One pull on this bar must lock all eight toggle links of a 3.2 m sheet metal brake. Sizes are in mm from its pivot axis and mid-length, with the bar locked.

- Frames: eight, 38 wide, at a pitch of 414, up to 0.9 out of place. Each has a lug, 24 wide and R9 about the axis. Beside the lug, a flat face 9 behind the axis stops the bar.
- Links: heads 24 wide, on a second axis 29 below the first.
- Pins on both axes at each frame: 7.95 in diameter, 72 long, replaceable. A clip of 12 near each end, 32.6 from the frame's middle, keeps them in.
- Hand loops: four upright shanks of 15.9, at ±307.5 and ±922.5, 30.3 in front of the axis.
- Loads: 3.5 kN up from each link; 410 N in all at the grips, 482 above the axis.
- It swings back 100°.
- Outdoors; longest piece 3.6 m; 400 a year.

The outer links must lock together with the inner ones, so the bar has to be stiff in twist. Its front is a closed box, 40 × 44 with walls of 3, which no notch interrupts over the whole 3066. An open section would twist by many degrees.

Behind the box lie two round recesses of 8.15 for the pins, with a strut of 3 between them. It takes the thrust straight from one pin to the other: 1,750 / (3 × 18.8) = 31 MPa on each side of a frame. A heel behind the strut meets the frames' faces.

All this comes from an extrusion die, as no drill makes recesses 3 m long. Notches are then milled for the frames. Their floor clears the R9 lugs by 1.3. One notch near the middle has 0.3 of play a side and locates the bar; the others have 1.5, for the frames' scatter. Beside each frame a window of 76 lets the 72 pins in from behind. One of 20 on the frame's other side gives room for the clips there.

The part in build123d (millimetres):

```python
"""Locking bar."""

from build123d import *

frame_count, frame_pitch = 8, 414
frame_xs = [(k - (frame_count - 1) / 2) * frame_pitch for k in range(frame_count)]
edge_break = 0.3
frame_face_y = 183
lug_w = 24
side_play = 0.3
lock_y = 174
lock_length, lock_w, lock_h, lock_wall, lock_r = 3066, 40, 44, 3, 15
crank, lobe_r, lobe_reach = 29, 7.5, 10.3
strut_t, strut_h, strut_void = 3, 17, 6.8  # the strut takes the links' thrust straight from one row of pins to the other
lock_mid_y, lock_mid_z = -lobe_reach - lock_w / 2, -crank / 2
recess_d = 8.15
recess_mouth = 4.2
recess_lip_r = 0.8
lock_heel = frame_face_y - lock_y
locating_x, notch_play = frame_xs[frame_count // 2 - 1], 1.5
notch_sides = {x: lug_w / 2 + (side_play if x == locating_x else notch_play) for x in frame_xs}
knuckle_w, pin_window, keeper_window = 20, 76, 20  # each pair of pins is laid in at its own window and pushed through two knuckles
knuckle_x = notch_sides[locating_x] + knuckle_w
inward = {x: 1 if x < 0 else -1 for x in frame_xs}  # the pins' windows lie toward the middle of the bar
lock_gaps = [sorted((x + way * start, x + way * end)) for x, way in inward.items()
             for start, end in ((-knuckle_x - keeper_window, -knuckle_x), (-notch_sides[x], notch_sides[x]), (knuckle_x, knuckle_x + pin_window))]
loop_w = 615
loop_xs = (-615, 615)
loop_leg_xs = [x + side * loop_w / 2 for x in loop_xs for side in (-1, 1)]
upper_shank_d = 16
shank_root = 0.8
UP = (0, 0, 1)


def at(x, y, z, out=UP):
    """A place whose z axis points out of the work."""
    return Location(Plane((x, y, z), z_dir=out))


def outline(*steps):
    """A face through corners (u, v) or (u, v, radius); a number between two is an arc, clockwise if positive."""
    corners = [step for step in steps if isinstance(step, tuple)]
    with BuildSketch() as sketch:
        with BuildLine():
            last, arc = corners[0], None
            for step in (*steps[1:], corners[0]):
                if not isinstance(step, tuple):
                    arc = step
                    continue
                if arc:
                    RadiusArc(last[:2], step[:2], arc)
                else:
                    Line(last[:2], step[:2])
                last, arc = step, None
        make_face()
        for corner in corners:
            if len(corner) == 3:
                fillet(sketch.vertices().sort_by_distance((*corner[:2], 0))[0], corner[2])
    return sketch.sketch


class Cut(BasePartObject):
    """A milled step or pocket between two opposite corners."""

    def __init__(self, low, high):
        super().__init__(Solid.make_box(*(Vector(high) - Vector(low)), Plane(low)), mode=Mode.SUBTRACT)


def cut_edges(part):
    """The edges where a profile along x is sawn off or notched."""
    return part.faces().filter_by(Plane.YZ).edges()


def on_notch_floor(edge):
    return abs(edge.center().Y + lobe_reach) < 0.1


with BuildPart() as bar:
    with BuildSketch(Plane.YZ) as profile:
        front, top, bottom = -lobe_reach - lock_w, lobe_r, -crank - lobe_r
        add(outline((front, top, lock_r), (0, top), (0, bottom), (front, bottom, lock_r)))
        with Locations((-strut_t - strut_void / 2, lock_mid_z)):
            SlotOverall(strut_h, strut_void, rotation=90, mode=Mode.SUBTRACT)
        heel_top, heel_under = lobe_r - crank, recess_mouth / 2 - crank
        add(outline((0, heel_under), (lock_heel, heel_under, 1), (lock_heel, heel_top, 1), (0, heel_top)))  # the stop past centre
        with Locations((0, 0), (0, -crank)):
            Circle(lobe_r)
            Circle(recess_d / 2, mode=Mode.SUBTRACT)
            Rectangle(lock_heel, recess_mouth, align=(Align.MIN, Align.CENTER), mode=Mode.SUBTRACT)
        fillet(profile.vertices().filter_by_position(Axis.X, recess_d / 2, lobe_r), recess_lip_r)
        with Locations((lock_mid_y, lock_mid_z)):
            RectangleRounded(lock_w - 2 * lock_wall, lock_h - 2 * lock_wall, lock_r - lock_wall, mode=Mode.SUBTRACT)
    extrude(amount=lock_length / 2, both=True)
    for start, end in lock_gaps:
        Cut((start, -lobe_reach, bottom), (end, lock_heel, top))
    flank_edges, floor_edges = cut_edges(bar).filter_by(on_notch_floor, reverse=True), bar.edges().filter_by(Axis.X).filter_by(on_notch_floor)
    chamfer(flank_edges + floor_edges, edge_break)
    with Locations(*[at(x, lock_mid_y, top) for x in loop_leg_xs]):
        CounterSinkHole(upper_shank_d / 2, upper_shank_d / 2 + shank_root, lock_h, 90)

result = bar.part
```
